- Job: close the open top of an upright bearing housing on a solar panel cleaning robot, so that water and grit stay out of the bearings.
- Datum: centre of the housing's top face.
- The face is 78 mm across and has a 36 mm bore in the middle. The shaft inside ends 5 mm below the face.
- Four M6 screws pass down through the housing at 45° to the travel direction, on a 64 mm circle. Their heads, 10 mm across, bear on this part and clamp the housing to its plate.
- The housing slides up to 30 mm when a chain is tensioned, and this part goes with it.
- Outdoors, in rain and brush spray, on slopes up to 30°.
- 40 a year.

The lid only has to cover a 36 mm bore, but the clamping force of four M6 screws passes through it. A flat disc does both. The shaft ends 5 mm below the face, so the disc needs no dome.

I cut it by laser from 2 mm 5052 sheet, which stands the weather bare. Tumbling takes off the burr, so it lies flat and is safe to handle. A turned lid with a spigot would add nothing, since the screws already centre it.

The disc is 82 mm across, 2 mm past the housing all round, so the joint lies under its edge and not in the open. Four 6.6 mm holes on the 64 mm circle give the M6 screws 0.6 mm of play. The 10 mm heads still bear on a ring 1.7 mm wide, with the housing's face behind most of it.

CAD program (OpenSCAD, mm):

```openscad
// Housing lid.

$fn = 96;

HOUSING_D = 78;
HOUSING_PCD = 64;
LID_T = 2;
eps = 0.01;

module circle_of(pcd, count = 4, first = 45) {
    for (k = [0 : count - 1])
        rotate([0, 0, first + 360 * k / count])
            translate([pcd / 2, 0, 0])
                children();
}

// Hole through a plate that lies on z = 0.
module through(d, t) {
    translate([0, 0, -eps])
        cylinder(d = d, h = t + 2 * eps);
}

difference() {
    cylinder(r = HOUSING_D / 2 + 2, h = LID_T);
    circle_of(HOUSING_PCD)
        through(6.6, LID_T);
}
```
